- Job: carries the sockets and the resolver board at the rear of a robot base. 400 a year.
- Datum: base centre line, floor, and the upright steel wall it is screwed to.
- Wall: two M6 screws at ±56, 68 up; 24 mm cable holes at −12 and +20, 81 up. Two other M6 heads stand at ±56, 130 up.
- Socket face, 100 behind the wall: motor socket at 0, 114 up, cut-out 108 × 35, M4 screws on 130 × 32. In a row 68 up: an M20 fitting at −28, M16 fittings at −56, 0, 28 and 56. One M4 earth screw.
- Board: 78 × 136, lying flat on 8 mm standoffs, M3 on 68 × 126.
- Cover: inner faces at ±78 and 148.5 up, lower edge 15 up, with 2 mm of squeezed foam between. Its four angles need M4 screws at ±68, 32 and 69 behind the wall.
- Plugs are pushed in by hand. Dust and splash.

One sheet can hold the sockets upright, the board flat and the fixing to the wall, so the tray is laser-cut DC01 with two bends, powder-coated. The sides stay open, because the cover closes them. Powder would insulate the earth screw and clog the threads, so before coating, the M3 and M4 threads are plugged, and a 10 mm circle round the earth thread is masked on the rear wall's inner face. There the screw's 8 mm lock washer bears on bare steel, inside the closed box and out of the splash.

The sheet is 4 mm thick. That gives an M4 thread 4 / 0.7 = 5.7 turns and an M3 thread 8, so socket, earth and standoffs screw straight into it without nuts. It also backs the sockets when plugs are pushed in.

The tray is 152 mm wide and its rear wall ends 146.5 mm above the floor. Both leave the 2 mm that the foam needs inside the cover. The front wall stops at 98 mm, above the cable holes and below the two screw heads at 130 mm. The round cut-outs are 0.5 mm larger than their threads. The floor is 100 mm deep over the walls, which leaves the board over 6 mm at front and rear.

CAD program (CadQuery, mm):

```python
"""Connector tray. x runs forward from the base's upright axis, so the rear face of the steel wall is at x = -171; y runs to the robot's left from the centre line, z up from the floor."""

import cadquery as cq

CLEARANCE = {4: 4.5, 6: 6.6}

FOOT_LENGTH = 334
PAD_X = -FOOT_LENGTH / 2
TRAY_SHEET, TRAY_REAR, TRAY_FLOOR, TRAY_HALF = 4, -271, 15, 78
TRAY_TOP = 146.5
TRAY_FRONT_TOP = 98
WALL_FOOT = 24
GASKET_GAP = 2
BOX_WALL_X, TRAY_FRONT, TRAY_EDGE = PAD_X - TRAY_SHEET, PAD_X - 2 * TRAY_SHEET, TRAY_HALF - GASKET_GAP
MOTOR_SOCKET, MOTOR_SOCKET_CUT, MOTOR_SOCKET_GRID = (TRAY_REAR, 0, 114), (108, 35), (130, 32)  # heavy-duty housing, size 24B
PANEL = {"Data socket": (-28, 68, 20), "Air inlet": (56, 68, 16), "Supply socket": (28, 68, 16), "Bus socket": (0, 68, 16), "Probe socket": (-56, 68, 16)}
PANEL_PLAY = 0.25
TRAY_WAYS = [(-12, 81), (20, 81)]
TRAY_HOLES = [(-56, 68), (56, 68)]
BOND_THREAD = (-44, 87)
BOX_ANGLE_X = (-203, -240)
ANGLE_HOLES = [(x, s * (TRAY_HALF - 10)) for s in (1, -1) for x in BOX_ANGLE_X]
BOARD_X = -221.5
BOARD_HOLES = [(x, y) for x in (-34, 34) for y in (-63, 63)]
STANDOFF_THREADS = [(BOARD_X + x, y) for x, y in BOARD_HOLES]


def rear_plane():
    return cq.Workplane("YZ", origin=(TRAY_REAR, 0, 0))


def front_plane():
    return cq.Workplane("YZ", origin=(TRAY_FRONT, 0, 0))


def floor_plane():
    return cq.Workplane("XY", origin=(0, 0, TRAY_FLOOR))


def panel_cutouts():
    """In (y, z) of the tray's rear wall."""
    cutouts = (
        rear_plane()
        .center(*MOTOR_SOCKET[1:])
        .rect(*MOTOR_SOCKET_CUT)
        .extrude(TRAY_SHEET)
        .edges("|X")
        .fillet(2)
    )
    for y, z, d in PANEL.values():
        cutouts = cutouts.union(rear_plane().center(y, z).circle(d / 2 + PANEL_PLAY).extrude(TRAY_SHEET))
    return cutouts


def end_wall(corner=0.5):
    """The rear wall above its bend, which fills the cover but for the gasket."""
    return (
        cq.Workplane("XY", origin=(TRAY_REAR, 0, WALL_FOOT))
        .box(TRAY_SHEET, 2 * TRAY_EDGE, TRAY_TOP - WALL_FOOT, centered=(False, True, False))
        .edges("|X and >Z")
        .fillet(corner)
    )


def folded_tray(rear_top, front_top):
    """Sheet bent square at an inside radius of its thickness."""
    t = TRAY_SHEET
    return (
        cq.Workplane("XZ")
        .moveTo(TRAY_REAR, rear_top)
        .lineTo(TRAY_REAR, TRAY_FLOOR + 2 * t)
        .tangentArcPoint((TRAY_REAR + 2 * t, TRAY_FLOOR), relative=False)
        .lineTo(BOX_WALL_X - 2 * t, TRAY_FLOOR)
        .tangentArcPoint((BOX_WALL_X, TRAY_FLOOR + 2 * t), relative=False)
        .lineTo(BOX_WALL_X, front_top)
        .lineTo(BOX_WALL_X - t, front_top)
        .lineTo(BOX_WALL_X - t, TRAY_FLOOR + 2 * t)
        .tangentArcPoint((BOX_WALL_X - 2 * t, TRAY_FLOOR + t), relative=False)
        .lineTo(TRAY_REAR + 2 * t, TRAY_FLOOR + t)
        .tangentArcPoint((TRAY_REAR + t, TRAY_FLOOR + 2 * t), relative=False)
        .lineTo(TRAY_REAR + t, rear_top)
        .close()
        .extrude(TRAY_EDGE, both=True)
    )


# Powder-coated; before that, the M3 and M4 threads are plugged, and a 10 mm circle round BOND_THREAD is masked on the rear wall's inner face
result = (
    folded_tray(WALL_FOOT, TRAY_FRONT_TOP)
    .union(end_wall())
    .cut(panel_cutouts())
    .cut(front_plane().pushPoints(TRAY_HOLES).circle(CLEARANCE[6] / 2).extrude(2 * TRAY_SHEET))
    .cut(front_plane().pushPoints(TRAY_WAYS).circle(24 / 2).extrude(2 * TRAY_SHEET))
    .cut(floor_plane().pushPoints(ANGLE_HOLES).circle(CLEARANCE[4] / 2).extrude(TRAY_SHEET))
    .cut(rear_plane().pushPoints([BOND_THREAD]).circle(4 / 2).extrude(TRAY_SHEET))
    .cut(rear_plane().center(*MOTOR_SOCKET[1:]).rarray(*MOTOR_SOCKET_GRID, 2, 2).circle(4 / 2).extrude(TRAY_SHEET))
    .cut(floor_plane().pushPoints(STANDOFF_THREADS).circle(3 / 2).extrude(TRAY_SHEET))
)
```
